This part closes a planetary gearbox and carries its output shaft. Zero is the end face of the steel housing, plus is outward.

The housing is 45 mm outside, inside a turning tube of 47.2 mm bore. Its bore is 42.5 mm for the first 10 mm, then narrows to 42.35 mm. A ring gear inside ends at -17.5 mm. The 12 mm shaft runs in two 6001 bearings (28 x 8 mm), side by side from -16.5 to -0.5 mm, put in from the gearbox side. A circlip on the shaft outside them sweeps 18.1 mm. A rubber cushion turns from +5 mm outward and may bulge 0.8 mm toward us.

The cover goes on together with shaft and last gear stage. Those teeth begin to mesh 10.7 mm before home and must be found by hand, before any force is used. It bears part of the motor unit's weight, under 15 N, plus the cushion's side push, at up to 100 °C. 50,000 a year.

Closing blind is the hard part, so the spigot has two bands, 42.41 mm at the inner end and 42.56 mm over the last 7 mm. Until 7 mm before home both are free, and by then the teeth overlap by 3.7 mm. Then both grip at once, which also keeps the cover square. A 5° cone joins them.

The cover is die-cast in A380. Spigot and bearing seat are turned in one chucking, so the shaft runs true to the housing. The seat is 27.995 mm, drawn slightly wide because pressing the cover home closes it. Its lip, with a 25 mm hole, stops the bearings and lets the circlip turn.

Eight pockets, 13 mm deep between 2.5 mm ribs, leave walls of about 1.5 mm, which cast soundly. The flange is 44.5 mm across and 4 mm thick. It stops on the housing and leaves 1 mm to the cushion.

CAD program (build123d, mm):

```python
"""Gear cover."""

import math
from build123d import *

PRESS = 0.06  # interference of the large turned seats, which are held to IT7
STEP = 0.15  # between two seats in line: the inner piece or band passes the outer seat freely
RAMP = 5
DRAFT, CAST_R = 1.5, 0.7
RIBS, RIB_W = 8, 2.5  # in the cored die castings
MID_BEARING = MID_ID, MID_OD, MID_W = 12, 28, 8  # ISO 15, 6001
MID_SEAT = MID_OD - 0.02
CLOSING = 0.015  # left for a seat that closes when its casting is pressed home
COVER_SEAT = MID_SEAT + CLOSING
FLANGE_R = 1.5
MOUNT_D = 44.5
HOUSING_X = 46
HOUSING_L = 146
MOUTH_SEAT = 42.5
OUTPUT_BEARING_X = 175.5
COVER_L, COVER_FLANGE, COVER_HOLE = 17, 4, 25
COVER_STROKE = 7  # both bands grip over this last way only: the second stage is in mesh by then
COVER_POCKETS = 31, 39, 13
CUT = Mode.SUBTRACT
FROM_AXIS = (Align.MIN, Align.CENTER)


def rod(d, start, end, draft=0, mode=Mode.ADD):
    """A round length of the piece in hand; with draft it narrows from start to end."""
    end_r = d / 2 - abs(end - start) * math.tan(math.radians(draft))
    with BuildSketch(Plane.XZ) as half:
        Polygon((0, start), (d / 2, start), (end_r, end), (0, end), align=None)
    revolve(half.sketch, mode=mode)


def rims(body, *places):
    """The round edges at each (diameter, z)."""
    return [edge for edge in body.edges().filter_by(GeomType.CIRCLE) for d, z in places
            if abs(2 * edge.radius - d) < 0.01 and (edge.arc_center - (0, 0, z)).length < 0.01]


def die_core(outline, depth, angle=DRAFT):
    """A drafted room with a filleted floor."""
    with BuildPart() as core:
        extrude(outline, depth)
        draft(core.faces().filter_by(Plane.XY, reverse=True), Plane.XY, angle)
        fillet(core.edges().group_by(Axis.Z)[-1], CAST_R)
    return core.part


def pockets(inside, outside, depth, mouth, way):
    """The cored rooms between the ribs of a die casting."""
    with BuildSketch() as outline:
        Circle(outside / 2)
        Circle(inside / 2, mode=CUT)
        with PolarLocations(0, RIBS):
            Rectangle(outside, RIB_W, align=FROM_AXIS, mode=CUT)
        fillet(outline.vertices(), 1.4)
    with BuildPart() as cores:
        with Locations(Plane((0, 0, mouth), (1, 0, 0), (0, 0, way))), PolarLocations(0, RIBS):
            add(die_core(outline.faces()[0], depth))
    return cores.part


with BuildPart() as cover:
    rod(MOUTH_SEAT - STEP + PRESS, -COVER_L, 0)
    rod(MOUTH_SEAT + PRESS, -COVER_STROKE, 0)
    rod(MOUTH_SEAT + PRESS, -COVER_STROKE, -COVER_L, RAMP)
    rod(MOUNT_D, 0, COVER_FLANGE)
    rod(COVER_SEAT, -COVER_L, OUTPUT_BEARING_X + 2 * MID_W - HOUSING_X - HOUSING_L, mode=CUT)
    Hole(COVER_HOLE / 2)
    fillet(rims(cover, (MOUNT_D, COVER_FLANGE)), FLANGE_R)
    chamfer(rims(cover, (MOUTH_SEAT - STEP + PRESS, -COVER_L), (COVER_SEAT, -COVER_L)), 0.3)
    add(pockets(*COVER_POCKETS, -COVER_L, 1), mode=CUT)

result = cover.part
```
